We need 3,000 a year of the part that joins a bellows, helium-tight, to the orbiting scroll of a vacuum pump. All distances run back from the rear face of the scroll's plate: the scroll's round back is 80 mm in diameter and 19 mm long, with a 2 mm O-ring from 3 to 5.7 mm in a groove whose floor is 77 mm in diameter, and a flat plate presses on this part's rear end and on a bearing ring that ends at 19.2 mm. The 316L bellows, 91 mm long with five plies of 0.1 mm, has a cuff of 85 mm bore from 1.5 to 4.5 mm, which is welded on before assembly, and folds of the same bore behind it; its front end circles at 2.5 mm radius, 55 times a second, while its rear end stands still, with room air inside and vacuum outside.

The part must weld to thin 316L and seal on the scroll, so it is a sleeve turned from 316L and passivated.

The cuff slides over a spigot and butts against a lip. A spigot of 85 mm, the same as the cuff's bore, would leave no play to slide. The spigot is therefore 84.95 mm, +0/−0.03 mm; the gap all round is then at most 0.04 mm, which the weld bridges. The lip is 0.5 mm thick, like the five plies together, so both edges melt alike under the laser.

The bore is 80.05 mm, which squeezes the O-ring by 24%. In its groove the ring stands out to 77 + 2 × 2 = 81 mm. The bore therefore opens to 81.25 mm at the front and tapers over 2 mm, so that it does not cut the ring, and it is straight again before the ring's place.

Behind the spigot the outside drops to 83 mm, 1 mm clear of the folds. At the sleeve's end they shift sideways by only about 0.25 mm.

At 19.2 mm long, the sleeve ends level with the bearing ring and 0.2 mm beyond the scroll, so the plate clamps both.

CAD program (build123d, mm):

```python
"""Bellows flange. A sleeve on the orbiting scroll's back; the bellows' front cuff slides over its spigot and is welded to the lip."""

from build123d import *

NIP = 0.2
ORBIT_PLATE = 6
ORBIT_BACK_D = 80
ORBIT_T = 25
FLANGE_D = 83
FLANGE_FIT = 0.05
BELLOWS_ID = 85
SPIGOT_D = BELLOWS_ID - 0.05  # +0/-0.03, so that the cuff slides on
CUFF_D = 86
CUFF_L = 3
LIP_T = 0.5
LIP_Z = 1.5
FLANGE_L, FLANGE_BORE = ORBIT_T + NIP - ORBIT_PLATE, ORBIT_BACK_D + FLANGE_FIT
FLANGE = [(FLANGE_D, FLANGE_L), (FLANGE_D, LIP_Z + CUFF_L + 1), (SPIGOT_D, LIP_Z + CUFF_L), (SPIGOT_D, LIP_Z), (CUFF_D, LIP_Z), (CUFF_D, LIP_Z - LIP_T),
          (FLANGE_D, LIP_Z - LIP_T), (FLANGE_D, 0)]
FLANGE_LEAD = [(FLANGE_BORE + 1.2, 0), (FLANGE_BORE, 2)]
profile = [*FLANGE, *FLANGE_LEAD, (FLANGE_BORE, FLANGE_L)]

with BuildPart() as solid:
    with BuildSketch(Plane.XZ):
        Polygon(*[(d / 2, z) for d, z in profile], align=None)
    revolve(axis=Axis.Z)

result = solid.part
```
